Each door frame of our robot swings between two parallel plates on two sealed ball bearings, 8 mm bore and 5 mm wide. The frame can't be threaded over fixed pins, because the plates are already in place when it goes in. Find a pin that lets it be hung between them. Eight per robot, 24,000 a year.

Take the plate's surface as datum. At the lower end the bearing's inner ring begins 10.5 mm from the plate, at the upper end 11.5 mm; the same pin must serve both. The inner ring is 10.6 mm across at its face, and the seal beyond it must not be touched. Each plate takes an M5 screw on the hinge line.

The worst load is 500 N sideways at the bearing, when somebody forces an open door. The compartments are wiped with damp cloths.

If the pin starts inside the frame and is fixed to the plate last, nothing has to be threaded over it. So it is a short stub that is pushed into its bearing on the bench. An M5 screw through its 5.1 mm bore then draws it onto the plate.

The collar is 10.5 mm high, which sets the distance at the lower end. At 10.5 mm across it bears on the inner ring only. The journal is 6 mm long: the ring's 5 mm, plus the 1 mm by which the upper end stands off. It is 0.005 mm over size, so it stays in the ring until the screw is in, and a 0.3 mm chamfer leads it in.

At the upper end the side load acts 14 mm from the plate: 7 N m. Over the collar's 5.25 mm radius the screw must hold 1.3 kN against tipping. Sliding asks for more: at a friction of 0.15, 500 N needs a clamp force of 3.3 kN. An M5 tightened to 4 N m gives about 4 kN.

The screw's head presses on the journal's tip, so the journal's 30 mm² carry those 4 kN too: 134 MPa. With 42 MPa from bending, its root bears about 176 MPa; even soft 303 holds 190 MPa before it yields.

It is turned from 303 stainless bar, which cuts freely and needs no plating on the fit.

The model, in FreeCAD:

```python
"""Hinge pin. A stub that is pushed into its bearing on the bench; an M5 screw through it draws its collar onto the plate."""

import FreeCAD as App
import Part
from FreeCAD import Vector

PRESS_PIN = 0.005
BEARING = (8, 16, 5)
HINGE_COLLAR, HINGE_BORE, END_PLAY = (10.5, 10.5), 5.1, 1  # a hinge pin's collar: diameter, height
HINGE_PIN = HINGE_COLLAR[1] + BEARING[2] + END_PLAY


def rounds(d, low, high):
    return Part.makeCylinder(d / 2, high - low, Vector(0, 0, low))


pin = rounds(HINGE_COLLAR[0], 0, HINGE_COLLAR[1])
pin = pin.fuse(rounds(BEARING[0] + PRESS_PIN, HINGE_COLLAR[1], HINGE_PIN)).removeSplitter()
pin = pin.makeChamfer(0.3, [e for e in pin.Edges if abs(e.CenterOfMass.z - HINGE_PIN) < 1e-4])
pin = pin.cut(rounds(HINGE_BORE, 0, HINGE_PIN))

result = pin
Part.show(result)
```
